A small robot car has its power switch on the right side, and this part holds it there. It fixes to the outside of an upright steel flange with two M3 screws 30 mm apart. Measure from the front screw: the switch's middle is 13.5 mm to the rear, and the underside of its body 5.75 mm up. The body is 13 mm long and 8.5 mm wide and touches the flange. Its three tabs, 5 mm long, 2.8 mm wide and centred in the body's width, are soldered to a circuit board 16 × 5 × 1.6 mm, centred under it with its top 1.3 mm below the body; two leads leave the board downward. Three other screw heads, 5.6 mm across and 2.4 mm high, stand on the flange behind this part, in the row of its own screws: 10 mm ahead of the front screw, and 20 and 40 mm to its rear. A thumb presses with up to 10 N. Pupils assemble it without solder or glue, and it should continue the car's row of M3 holes at 10 mm pitch. The yearly need is 5,000.

The switch can't be clipped into a panel here, so I hold it by its board. The strip stands 6.3 mm off the flange on two bosses. The board reaches 6.75 mm out, so its edge enters a groove 0.55 mm deep in the strip's back. Two claws reach over its ends and stop 0.2 mm short of the flange. The pupil slides the board in, and the flange then shuts it in.

The solder on the switch's tabs sets the height of the bosses. The tabs reach 5.65 mm out from the flange. With bosses of 5.8 mm they would pass 0.15 mm from the strip's back, which leaves no room for their solder, and the board wouldn't go fully home. Bosses of 6.3 mm leave 0.65 mm for the solder, and the board still enters its groove by 0.45 mm.

The thumb's push goes from the switch's body to the strip's upper edge and the tops of the claws, not through the solder. Between the screws, 10 N makes about 74 N·mm. In a section 4 mm thick and 11.5 mm high that is about 1 MPa. The claws see more, as the push acts 2.05 mm behind the strip's back. If one claw took all 10 N there, 20.5 N·mm on its section modulus of 2.6 mm³ would make about 8 MPa, so ABS is ample.

It is 70 mm long, with seven holes at 10 mm pitch, each sunk 1.2 mm for a screw head. Claws, groove and bosses all point straight back, so the mould parts at the strip's back and needs no slides. The upper edge at each claw's tip has a 0.3 mm chamfer, which leads the switch's body on.

The model, in FreeCAD:

```python
"""Switch strip. Seven-hole strip on the right flange. The power switch stands on its edge, and two claws and a groove in its back hold the switch board.
The origin is the middle of the strip's back, 10 mm behind the front screw; x points to the car's front, y up and z away from the flange.
STRIP_X and ROCKER_X count from the front screw to the rear."""

import math

import FreeCAD as App
import Part
from FreeCAD import Vector

PITCH = 10
HOLE = 3.4  # clearance for M3
SINK_D = 6.2  # counterbore for a pan head
DRAFT, BLOCK_DRAFT = 1, 0.6
STRIP_HOLES, STRIP_W, STRIP_T, STRIP_SINK, STRIP_X = 7, 11.5, 4, 1.2, 10
STRIP_FRONT_SCREW, STRIP_REAR_SCREW = PITCH, -2 * PITCH
STRIP_BOSS_D, STRIP_GAP = 7, 6.3  # two bosses hold the strip off the flange, clear of the solder on the switch's tabs
CLAW_T, CLAW_LIP, CLAW_WALL, CLAW_L = 1.2, 2.5, 1.5, 6.1  # two claws take the ends of the switch board
BEAM_CORNER, BEAM_EDGE = 1.5, 0.6
LEAD_IN = 0.3
END_PLAY = 0.1
BOARD_T = 1.6
ROCKER_X = 13.5
ROCKER_BODY = (13, 8.5, 9.5)
SWITCH_BOARD_L = 16
SWITCH_BOARD_W = 5
SWITCH_BOARD_DROP = CLAW_T + END_PLAY + BOARD_T


def row(count, pitch):
    return [((k - (count - 1) / 2) * pitch, 0) for k in range(count)]


def round_features(places, d, start, length, taper=0):
    """Bosses or holes of diameter d from the plane z = start."""
    end_radius = d / 2 - abs(length) * math.tan(math.radians(taper))
    return [Part.makeCone(d / 2, end_radius, abs(length), Vector(x, y, start), Vector(0, 0, length)) for x, y in places]


def cored_holes(places, d, bottom, waist, top):
    """Through holes that widen both ways from z = waist, where the two core pins meet."""
    return [pin for end in (bottom, top) for pin in round_features(places, d, waist, end - waist, -BLOCK_DRAFT)]


def rounded_rectangle(length, width, corner, z):
    """Centred outline with round corners at height z."""
    x, y = length / 2 - corner, width / 2 - corner
    centres = [(x, y), (-x, y), (-x, -y), (x, -y)]
    arcs = [Part.makeCircle(corner, Vector(cx, cy, z), Vector(0, 0, 1), 90 * k, 90 * k + 90) for k, (cx, cy) in enumerate(centres)]
    lines = [Part.makeLine(arcs[k - 1].Vertexes[-1].Point, arcs[k].Vertexes[0].Point) for k in range(4)]
    return Part.Wire([edge for pair in zip(lines, arcs) for edge in pair])


def drafted_block(x1, x2, y1, y2, z1, z2, taper):
    """Block from z1 to z2 with the given outline at z = 0; its four sides lean in towards +z by taper."""
    a, b = (z * math.tan(math.radians(taper)) for z in (z1, z2))
    block = Part.makeWedge(x1 + a, z1, -y2 + a, -y2 + b, x1 + b, x2 - a, z2, -y1 - a, -y1 - b, x2 - b)
    block.rotate(Vector(0, 0, 0), Vector(1, 0, 0), 90)
    return block


holes, top, half = row(STRIP_HOLES, PITCH), STRIP_W / 2, SWITCH_BOARD_L / 2 + END_PLAY
middle, lip, foot = STRIP_X - ROCKER_X, top - CLAW_T, top - SWITCH_BOARD_DROP

inset = STRIP_T * math.tan(math.radians(DRAFT))
strip = Part.makeLoft([
    rounded_rectangle(STRIP_HOLES * PITCH, STRIP_W, BEAM_CORNER, 0),
    rounded_rectangle(STRIP_HOLES * PITCH - 2 * inset, STRIP_W - 2 * inset, BEAM_CORNER - inset, STRIP_T),
], True, True)
strip = strip.makeFillet(BEAM_EDGE, [e for e in strip.Edges if e.BoundBox.ZMin > STRIP_T - 0.01])

bosses = round_features([(STRIP_FRONT_SCREW, 0), (STRIP_REAR_SCREW, 0)], STRIP_BOSS_D, 0, -STRIP_GAP, DRAFT)
claws = []
for side in (-1, 1):
    x1, x2 = sorted(middle + side * x for x in (half - CLAW_LIP, half + CLAW_WALL))
    claws.append(drafted_block(x1, x2, foot, top, -CLAW_L, 0, -BLOCK_DRAFT))
strip = strip.multiFuse(bosses + claws).removeSplitter()
strip = strip.makeChamfer(LEAD_IN, [e for e in strip.Edges if abs(e.CenterOfMass.z + CLAW_L) < 0.01 and e.CenterOfMass.y > top - 0.1])

# the groove and the inside of the claws share their drafted walls
groove = (ROCKER_BODY[1] + SWITCH_BOARD_W) / 2 - STRIP_GAP + END_PLAY
strip = strip.cut(drafted_block(middle - half, middle + half, lip - BOARD_T - 2 * END_PLAY, lip, -STRIP_GAP, groove, BLOCK_DRAFT))

for tool in round_features(holes, SINK_D, STRIP_T, -STRIP_SINK, 10) + cored_holes(holes, HOLE, -STRIP_GAP, 0, STRIP_T):
    strip = strip.cut(tool)

result = strip.removeSplitter()
Part.show(result)
```
